This piece quietens one steel door of a generator set.

- Datum: the door's lower corner on the hinge side. The door is a tray 551 mm wide, 843 mm high and 30 mm deep, of 1.9 mm sheet.
- The tray's rim turns inward by 18 mm all round, and the lining has to go in past it.
- Hinge nuts, 9 mm across, reach 56 mm from the hinge edge.
- The latch is centred 472 mm from the hinge edge and 420 mm up. With its nuts and key barrel it reaches 68 mm toward the hinges, 48 mm toward the free edge and 58 mm up and down. Its bolt points to the free edge, ends 23 mm short of it, and lies at least 33 mm behind the door's outer face.
- The seal bears on the rim, so nothing may stand above it.
- Warm, oily air; doors get slammed.
- 400 needed a year.

Foam 25 mm thick, glued to the sheet, comes to 27 mm in a tray 30 mm deep, so the seal meets only the steel rim.

The sheet is 470 x 803 mm. It keeps 2 mm from the rim's lips at the top, the bottom and the free edge, which lets it drop in flat without being squeezed. On the hinge side it starts 61 mm in, clear of the nuts, so no pockets have to be cut for them.

Round the latch there is a notch 133 mm wide and 128 mm high. It leaves 6 mm round the nuts and key barrel, and it is open to the free edge. The bolt passes 6 mm clear of the foam, but a closed window would leave a strip only 5 mm wide there, easily torn as the sheet is handled and glued.

The outline is cut from sheet in one pass.

CAD program (build123d, mm):

```python
"""Plain door lining.

x = 0 is the glued face. The door's lower corner on the hinge side lies at y = -3, z = 304, and the door runs from there toward -y.
"""

from build123d import *

FOAM = 25
BASE_H = 300
HEAD_Z = 1150
BAY = 557
DOOR_GAP = 3
DOOR_LIP = 18
DOOR_Z = (BASE_H + 4, HEAD_Z - DOOR_GAP)
LATCH_IN = 82
LATCH_Z = 724
ADD, CUT = Mode.ADD, Mode.SUBTRACT
X, Y, Z = Vector(1, 0, 0), Vector(0, 1, 0), Vector(0, 0, 1)
ALONG = {"x": X, "y": Y, "z": Z}
ACROSS = {"x": Plane.YZ, "y": Plane.XZ, "z": Plane.XY}


def outline(*corners):
    """A polygon; a corner's third number rounds it."""
    with BuildSketch(mode=Mode.PRIVATE) as s:
        Polygon(*[c[:2] for c in corners], align=None)
        for u, v, r in (c for c in corners if len(c) == 3 and c[2]):
            fillet(s.vertices().sort_by_distance((u, v, 0))[0], r)
    return s.sketch


def rect(u0, u1, v0, v1, r=0):
    return outline((u0, v0, r), (u1, v0, r), (u1, v1, r), (u0, v1, r))


def slab(axis, sketch, start, end, mode=ADD):
    """Extrudes the sketch along an axis, from start to end."""
    return extrude(Pos(ALONG[axis] * min(start, end)) * (ACROSS[axis] * sketch), abs(end - start), dir=ALONG[axis], mode=mode)


def cut(axis, sketch, start, end):
    slab(axis, sketch, start, end, CUT)


def lining(shape, *openings, axis="x"):
    with BuildPart() as p:
        slab(axis, shape, 0, FOAM)
        for opening in openings:
            cut(axis, opening, 0, FOAM)
    return p.part


def door_patch(hand):
    return rect(hand * 64, hand * (BAY - DOOR_GAP - DOOR_LIP - 2), DOOR_Z[0] + DOOR_LIP + 2, DOOR_Z[1] - DOOR_LIP - 2)


def latch_patch(hand, z):
    return rect(hand * (BAY - LATCH_IN - 74), hand * BAY, z - 64, z + 64)


result = lining(door_patch(-1), latch_patch(-1, LATCH_Z))
```
